A rotary table's platen turns on a hardened steel spindle, and this bush in the cast iron housing keeps it centred. Running play should be 0.02 to 0.05 mm.

Distances are from the housing's underside. The housing's bore is 80 H7 and 99 mm long. The spindle's journal is 69.98 h5, with a wider flange starting 103 mm up. Oil arrives through a 5 mm hole in the side of the bore, 10 mm up.

A steel retainer, 104 mm in diameter, turns with the spindle below the housing. Its upper face is 5.04 mm under the underside. It stops the platen lifting and needs a running face with 0.04 mm of play.

A separate ring carries the platen's weight. Upright, 200 kg of work and 65 kg of platen overhang the bush with 2.6 kN, and the drive adds 1.7 kN. Turning and oiling are by hand. Annual quantity: 120.

Centring accuracy depends on the bore, and pressing a bush in closes it by an uncertain amount. So I bore it 0.1 mm small and hone it to 70 H5 in the housing. With the 69.98 h5 journal that gives 0.020 to 0.046 mm of play.

It is turned from cast CuSn12 tube, bore and seat in one chucking so that they run true. The outside is 80.06 mm js6, always tight in the housing, by 0.02 to 0.07 mm. 

The mean pressure is light: 4,300 N / (70 × 104 mm) = 0.6 MPa. Edge pressure is to be tested.

A flange, 104 mm across and 5 mm thick, lies under the housing and gives the retainer a bronze face to run on. The top ends flush with the housing's bore, 4 mm below the spindle's flange, so the bush carries no weight.

From a 5 mm oil hole, a groove 1 mm deep takes oil up the journal and down to the retainer.

The part in OpenSCAD (millimetres):

```openscad
// Spindle bush. z = 0 is 120 mm above the housing's underside;
// WAY, BELLY (the underside), HUB_TOP and BUSH_OIL_Z are heights above the floor under the table.

$fn = 192;

TIGHT = 0.06;
EDGE = 0.5;
EPS = 0.01;

WAY = 205;
BELLY = 85;
JOURNAL_D = 70;
BUSH_D = 80;
SPINDLE_FLANGE_D = 104;
BUSH_FLANGE_H = 5;
HUB_TOP = 184;
BUSH_FOOT = BELLY - BUSH_FLANGE_H - WAY;
BUSH_TOP = HUB_TOP - WAY;

// the groove leads oil up the journal and down to the retainer
BUSH_OIL_Z = 95;
BUSH_GROOVE_W = 4;
BUSH_GROOVE_R = JOURNAL_D / 2 + 1;
BUSH_OIL_HOLE_D = 5;
BUSH_OIL_HOLE_DEPTH = 6;


// A turned outside and its bore; corners that face an end are chamfered.
module turned_bush() {
    flange_r = SPINDLE_FLANGE_D / 2;
    flange_top = BELLY - WAY;
    bush_r = (BUSH_D + TIGHT) / 2;
    bore_r = JOURNAL_D / 2;

    rotate_extrude()
        polygon([
            // outside
            [flange_r - EDGE, BUSH_FOOT],
            [flange_r, BUSH_FOOT + EDGE],
            [flange_r, flange_top - EDGE],
            [flange_r - EDGE, flange_top],
            [bush_r, flange_top],
            [bush_r, BUSH_TOP - EDGE],
            [bush_r - EDGE, BUSH_TOP],
            // bore
            [bore_r + EDGE, BUSH_TOP],
            [bore_r, BUSH_TOP - EDGE],
            [bore_r, BUSH_FOOT + EDGE],
            [bore_r + EDGE, BUSH_FOOT]
        ]);
}


module oil_hole() {
    translate([BUSH_D / 2 + TIGHT, 0, BUSH_OIL_Z - WAY])
        rotate([0, -90, 0])
            cylinder(d = BUSH_OIL_HOLE_D, h = BUSH_OIL_HOLE_DEPTH);
}


module oil_groove() {
    translate([0, -BUSH_GROOVE_W / 2, BUSH_FOOT - EPS])
        cube([BUSH_GROOVE_R, BUSH_GROOVE_W, BUSH_TOP - BUSH_FOOT + 2 * EPS]);
}


difference() {
    turned_bush();
    oil_hole();
    oil_groove();
}
```
